A sheet metal cage on a switch's board holds four plug-in optical modules side by side. It still lacks its floor, which closes the shield underneath and carries the sliding modules.

Datum: cage's middle x = 0, front panel's face y = 0.
- The cage's side walls are 75.7 mm apart inside; its mouth is at y −2.
- The board begins only at y 15, so the floor's front overhangs.
- Connector faces stand at y 42. Behind them each module's lower lip needs the floor's height for itself.
- Three partitions, 0.3 mm thick, stand at x −19, 0 and 19. Each has solder pins 1 mm wide that pass down at y 18, 27 and 39, and a tongue 3 mm wide at y 3.5 that must be held sideways against the module latches.
- Height available: 0.3 mm.
- It must join the nickel silver cage and survive soldering.
- 24,000 a year.

With only 0.3 mm of height there is no room for folds, so the floor is a flat blank, pierced and cut in one die. It is nickel silver like the cage, so it can be laser welded to the side walls, and it is nickel plated like them.

It fills the full 75.7 mm between the walls and runs from the mouth at y −2 to y 41. That is 1 mm short of the connectors and leaves the space behind their faces to the modules' lips.

Nine slots, 0.38 x 1.2 mm, let the partitions' pins through to the board. Three longer ones, 0.38 x 3.2 mm at y 3.5, hold the tongues. These matter most: the board doesn't reach that far forward, so only the floor and roof keep a partition's front from being pushed sideways by the latch tabs. With 0.08 mm of play across the sheet, the slots hold the partitions closely and still go on by hand.

The model, in FreeCAD:

```python
"""Cage floor."""

import FreeCAD as App
import Part
from FreeCAD import Vector

GAP = 0.2
PORT_PITCH = 19
CAGE_T = 0.3
PARTITION_XS = [-PORT_PITCH, 0, PORT_PITCH]
CAGE_W = 4 * PORT_PITCH + CAGE_T
MOUTH = -2
PIN_YS = (18, 27, 39, 51)
PIN_W = 1
TAB_YS = (3.5, 32, 50)
TAB_W = 3
SLOT_W = CAGE_T + 0.08
CONNECTOR_Y = 49
CONNECTOR_L = 14

floor_l = CONNECTOR_Y - CONNECTOR_L / 2 - MOUTH - 1


def slot(x, y, length):
    return Part.makeBox(
        SLOT_W, length, 3 * CAGE_T, Vector(x - SLOT_W / 2, y - length / 2, -CAGE_T)
    )


floor_w = CAGE_W - 2 * CAGE_T
floor = Part.makeBox(floor_w, floor_l, CAGE_T, Vector(-floor_w / 2, MOUTH, 0))

slots = [slot(x, y, PIN_W + GAP) for x in PARTITION_XS for y in PIN_YS[:-1]]
slots += [slot(x, TAB_YS[0], TAB_W + GAP) for x in PARTITION_XS]
floor = floor.cut(Part.makeCompound(slots))

result = floor
Part.show(result)
```
